A robot carries its own welding wire, and this bracket holds the spool. The robot offers an upright plate with four M10 bolts, 38 mm apart across and 30 mm in height; their centre is the datum. The holder lies on the plate's rear face. The spool's hub stands on a face centred 154 mm to the left, 104 mm forward and 15 mm up, and is held by one M16 bolt. Its level axis points left and 27° to the rear, to keep the spool off a motor. Spool and hub weigh 16 kg, centred 57 mm out from that face, and the spool is 300 mm across. The wire's conduit is clipped with one M5 screw 130 mm left, 56 mm forward and 293 mm up. All of it swings with the robot. 3,000 a year.

One plate with one bend reaches all three places: a leg for the bolts, a face for the hub and a mast for the conduit. The bend is 90 − 27 = 63°, which sets the spool's angle. Plate and bend need only a laser and a press brake, so there is no weld to distort.

I use 12 mm S235 with a 21 mm inside radius, and the leg is 86 mm high. The spool's centre lies 84 mm in front of the leg's middle and twists it with 16 × 9.81 × 0.084 = 13 N m, only about 3.5 MPa, so the thickness serves stiffness while the arm swings. It also gives the M5 clip screw a full thread without a nut.

The mast narrows from 38 mm at its foot to 24 mm at the top and rises above the spool's rim, so the wire runs up from the winding into its conduit. The hub's hole is 18 mm, with 40 mm of plate beyond its centre. The edges are dressed and the piece is painted black.

The part in FreeCAD (millimetres):

```python
"""Spool holder. The hub's face is z = 0, with the spool on its -z side; x runs from the bend toward the hub, and y is up.
The brief's datum, the bolts' centre on the plate's rear face, lies at (-52.8, 377, 90.3)."""

import math
import FreeCAD as App
import Part
from FreeCAD import Vector

CLEAR = {2.5: 2.9, 3: 3.4, 4: 4.5, 5: 5.5, 6: 6.6, 8: 9, 10: 11, 12: 13.5, 16: 18}


def corners_of(w, h, u=0, v=0):
    return [(u + i * w / 2, v + j * h / 2) for i, j in ((-1, -1), (1, -1), (1, 1), (-1, 1))]


HOLDER_BOLTS = corners_of(38, 30, 97, 377)
HOLDER_BEND_Y, HOLDER_T, SPOOL_YAW = 172, 12, 27  # the holder turns the spool away from a motor
SPOOL_REACH = 110
SPOOL_Z = 392


def outline(corners):
    """A face through corners (u, v, radius)."""
    points = [Vector(u, v, 0) for u, v, _ in corners]
    ends, arcs = [], []
    for i, (u, v, radius) in enumerate(corners):
        p = points[i]
        if not radius:
            ends.append((p, p))
            continue
        back = (points[i - 1] - p).normalize()
        ahead = (points[(i + 1) % len(points)] - p).normalize()
        half = back.getAngle(ahead) / 2
        reach = radius / math.tan(half)
        start, end = p + back * reach, p + ahead * reach
        middle = p + (back + ahead).normalize() * (radius / math.sin(half) - radius)
        ends.append((start, end))
        arcs.append((i, Part.Arc(start, middle, end).toShape()))
    arcs = dict(arcs)
    edges = []
    for i, (start, end) in enumerate(ends):
        if i in arcs:
            edges.append(arcs[i])
        edges.append(Part.LineSegment(end, ends[(i + 1) % len(ends)][0]).toShape())
    return Part.Face(Part.Wire(edges))


def plate(corners, thickness, holes=()):
    """A cut blank: holes are (x, y, d)."""
    part = outline(corners).extrude(Vector(0, 0, thickness))
    for x, y, d in holes:
        part = part.cut(Part.makeCylinder(d / 2, thickness + 2, Vector(x, y, -1)))
    return part


def angle_bracket(foot, leg, thickness, radius, y0, y1, angle=90):
    """A foot that lies toward +x from a bend along y, and a leg, drawn flat toward -x, that stands up from it."""
    section = Part.Face(Part.makePolygon([Vector(0, y0, 0), Vector(0, y1, 0), Vector(0, y1, thickness),
                                          Vector(0, y0, thickness), Vector(0, y0, 0)]))
    hinge = Vector(0, 0, thickness + radius), Vector(0, 1, 0)
    bend = section.revolve(*hinge, angle)
    return foot.multiFuse([bend, leg.rotated(*hinge, angle)]).removeSplitter()


HOLDER_R = 21
HOLDER_SPAN = (334, 420)
HOLDER_FORM = (HOLDER_T, HOLDER_R, *HOLDER_SPAN, 90 - SPOOL_YAW)
CONDUIT_SCREW_AT = (56, 670)
CLIP_THREAD = 5


def spool_holder_legs():
    """The mast carries the wire conduit's inlet"""
    z0, z1 = HOLDER_SPAN
    x, mast, top = SPOOL_REACH, CONDUIT_SCREW_AT[0], CONDUIT_SCREW_AT[1] + 10
    foot = plate([(0, z0, 0), (70, z0, 40), (x + 40, SPOOL_Z - 40, 30), (x + 40, SPOOL_Z + 40, 30), (mast + 24, SPOOL_Z + 52, 20),
                  (mast + 10, top, 6), (mast - 14, top, 6), (mast - 14, z1, 8), (0, z1, 0)],
                 HOLDER_T, [(x, SPOOL_Z, CLEAR[16]), (*CONDUIT_SCREW_AT, CLIP_THREAD)])
    end = HOLDER_BOLTS[0][0] - 20 - HOLDER_BEND_Y
    leg = plate([(0, z0, 0), (0, z1, 0), (end, z1, 8), (end, z0, 8)], HOLDER_T,
                [(y - HOLDER_BEND_Y, z, CLEAR[10]) for y, z in HOLDER_BOLTS])
    return foot, leg


result = angle_bracket(*spool_holder_legs(), *HOLDER_FORM)
Part.show(result)
```
